We need the part that stands a 14 kg control transformer on a cabinet's horizontal base and clamps the bottom of its laminated core. One goes in front and one behind.

Heights are from the base, widths from the core's centre line.

- Core: 168 mm wide. Its lower yoke runs from 3 to 31 mm high, and a plastic coil flange overhangs from 31 mm up.
- Core bolts: three M6 at 17 mm high, at 0 and ±72 mm. The outer two wear 7.6 mm insulating sleeves that reach into your part. The middle one is bare and earths it.
- Cabinet screws: M6 at ±55 mm, 29 mm out from the core's face.
- Room: 190 mm wide, and 54 mm out from that face.

The worse-loaded one takes 180 N: half the weight, plus 111 N from a 100 N push on terminals that overhang the core's face by 13 mm. The air is at 40 °C. We need 4,000 a year and have no press for large sheet parts.

The part has to join an upright core face to a flat base, so it is one angle of 2 mm DC01 steel, 168 mm wide. It is laser cut and bent, which needs no press tool, then zinc plated against rust.

The upright leg is 30 mm high. It bears on nearly the whole yoke and stops 1 mm under the coil flange. Its three holes are 8 mm, so that the outer two take the 7.6 mm sleeves.

The flange reaches 40 mm out. That is 11 mm beyond each cabinet screw's centre, so a washer lies within the edge. The slots are 7.5 mm wide, giving an M6 screw 0.75 mm each side, and are open at the outer edge. The flange's outer corners are cut off by 5 mm.

The load comes down at the core's face, and the base first touches 4 mm out, where the bend ends: 180 × 4 = 720 N·mm. Over 168 × 2² / 6 = 112 mm³ that is 6 MPa, against at least 140 MPa yield.

The part in build123d (millimetres):

```python
"""Foot."""

from build123d import *

CORE_W, CORE_LIFT = 168, 3
STACK = 72
LIMB = CORE_W / 6
WINDOW_H = CORE_W / 2
CORE_H = WINDOW_H + 2 * LIMB
CORE_Z = CORE_LIFT + CORE_H / 2
BOLT_X = 72
BOLT_Z = (CORE_H - LIMB) / 2
CORE_HOLE = 8
SHEET, BEND_R = 2, 2
FOOT_H, FOOT_REACH, FOOT_CHAMFER = 30, 40, 5
SLOT_W, SLOT_X, SLOT_Y = 7.5, 55, 65  # open slots for M6 on 110 x 130
FOOT_BOLT = CORE_Z - BOLT_Z


def corner(sketch, x, y):
    return sketch.vertices().sort_by_distance((x, y, 0))[0]


def angle(leg, flange, width, t, radius):
    """Sheet bent square: heel on the x axis, leg up, flange toward -y."""
    with BuildPart() as bent:
        with BuildSketch(Plane.YZ) as section:
            Polygon((0, 0), (0, leg), (-t, leg), (-t, t), (-flange, t), (-flange, 0), align=None)
            fillet(corner(section, -t, t), radius)
            fillet(corner(section, 0, 0), radius + t)
        extrude(amount=width / 2, both=True)
    return bent.part


def core_angle(leg, flange, bevel, bolt, holes):
    with BuildPart() as bracket:
        add(angle(leg, flange, CORE_W, SHEET, BEND_R))
        chamfer(bracket.edges().filter_by(Axis.Z).group_by(Axis.Y)[0], bevel)
        with BuildSketch(Plane.XZ):
            with Locations((0, bolt)), GridLocations(2 * BOLT_X / (holes - 1), 0, holes, 1):
                Circle(CORE_HOLE / 2)
        extrude(amount=SHEET, mode=Mode.SUBTRACT)
    return bracket.part


with BuildPart() as foot:
    add(core_angle(FOOT_H, FOOT_REACH, FOOT_CHAMFER, FOOT_BOLT, 3))
    with BuildSketch():
        with Locations(*[(x, STACK / 2 - SLOT_Y - FOOT_REACH / 2) for x in (-SLOT_X, SLOT_X)]):
            SlotCenterToCenter(FOOT_REACH, SLOT_W, rotation=90)
    extrude(amount=SHEET, mode=Mode.SUBTRACT)

result = foot.part
```
